A quadcopter's four arms are held at a central hub, and this part closes the hub from below. Sizes are from the hub's centre, with x and y along the arms.

- Clamp four 12 mm square tubes, which start 38 mm out, with vertical M3 screws at 44 and 58 mm on each arm.
- Let a 2 mm hex key reach four screw heads above it, at (40.3, 14.8), (14.8, 40.3) and the two points opposite.
- Bear 6 N upward on any arm, 165 mm out.
- Keep clear of speed controllers on the arms from 63 mm outward.
- Leave the middle open for wiring, and don't short bare wires.
- Dry use, 0 to 35 °C.
- 2,000 a year; the shop's router leaves inside corners of at least 1.2 mm radius.

The plate has to hold four arms square without conducting, so it is 1.6 mm FR4 without copper, routed in one outline.

Thrust puts 6 × (165 − 44)/14 = 52 N on an outer screw, small beside the roughly 650 N of a tightened M3. The body is a square, 90 mm across its flats, with the flats between the arms. A lug on each corner follows the tube to 61.5 mm, which leaves 1.9 mm beyond the outer hole and stops short of the speed controller. The lug tapers from 22 to 17 mm, still wider than the tube, so the clamp load reaches the tube's side walls.

A 50 mm opening passes the wiring and saves mass. The four key holes are 3.2 mm, like the screw holes; a 2 mm hex key measures 2.3 mm over its corners. Four more M3 holes lie at (±35, ±20). Outline corners are rounded to 1.2 mm for the cutter.

The model, in build123d:

```python
"""Lower plate."""

import math
from build123d import *

ARM_ANGLES = (0, 90, 180, 270)  # right, back, left, front
DECK_ANGLE = 45
SHEET = 1.6
CORNER_R = 1.2  # the least inside radius of a routed plate
M3_HOLE = 3.2
ROOT_SCREWS = (44, 58)
HUB_FLATS = 90
HUB_SHOULDER = 49  # where the flats end and a lug begins
LUG_END, LUG_ROOT_W, LUG_TIP_W = 61.5, 22, 17
LOWER_EYE = 50
LOWER_HOLES = (35, 20)  # x, y; one in each quadrant
POST_PITCH = (78, 36)


def polar(radius, angle):
    return radius * math.cos(math.radians(angle)), radius * math.sin(math.radians(angle))


def turned(x, y, angle):
    return polar(math.hypot(x, y), math.degrees(math.atan2(y, x)) + angle)


DECK_POSTS = [(i * POST_PITCH[0] / 2, j * POST_PITCH[1] / 2) for i in (1, -1) for j in (1, -1)]
POSTS = [turned(x, y, DECK_ANGLE) for x, y in DECK_POSTS]
ROOTS = [polar(r, a) for a in ARM_ANGLES for r in ROOT_SCREWS]


def hub_outline():
    """A square with a tapered lug at each corner, and the holes for the arms' screws and the hex key."""
    flat_end = HUB_FLATS / math.sqrt(2) - HUB_SHOULDER
    half = [(HUB_SHOULDER, flat_end), (HUB_SHOULDER, LUG_ROOT_W / 2), (LUG_END, LUG_TIP_W / 2)]
    lug = [(x, -y) for x, y in half] + half[::-1]
    with BuildSketch() as outline:
        Polygon(*[turned(x, y, a) for a in ARM_ANGLES for x, y in lug], align=None)
        fillet(outline.vertices(), CORNER_R)
        with Locations(*ROOTS, *POSTS):
            Circle(M3_HOLE / 2, mode=Mode.SUBTRACT)
    return outline.sketch


outline = hub_outline()
with BuildPart() as plate:
    with BuildSketch():
        add(outline)
        Circle(LOWER_EYE / 2, mode=Mode.SUBTRACT)
        with GridLocations(2 * LOWER_HOLES[0], 2 * LOWER_HOLES[1], 2, 2):
            Circle(M3_HOLE / 2, mode=Mode.SUBTRACT)
    extrude(amount=SHEET)

result = plate.part
```
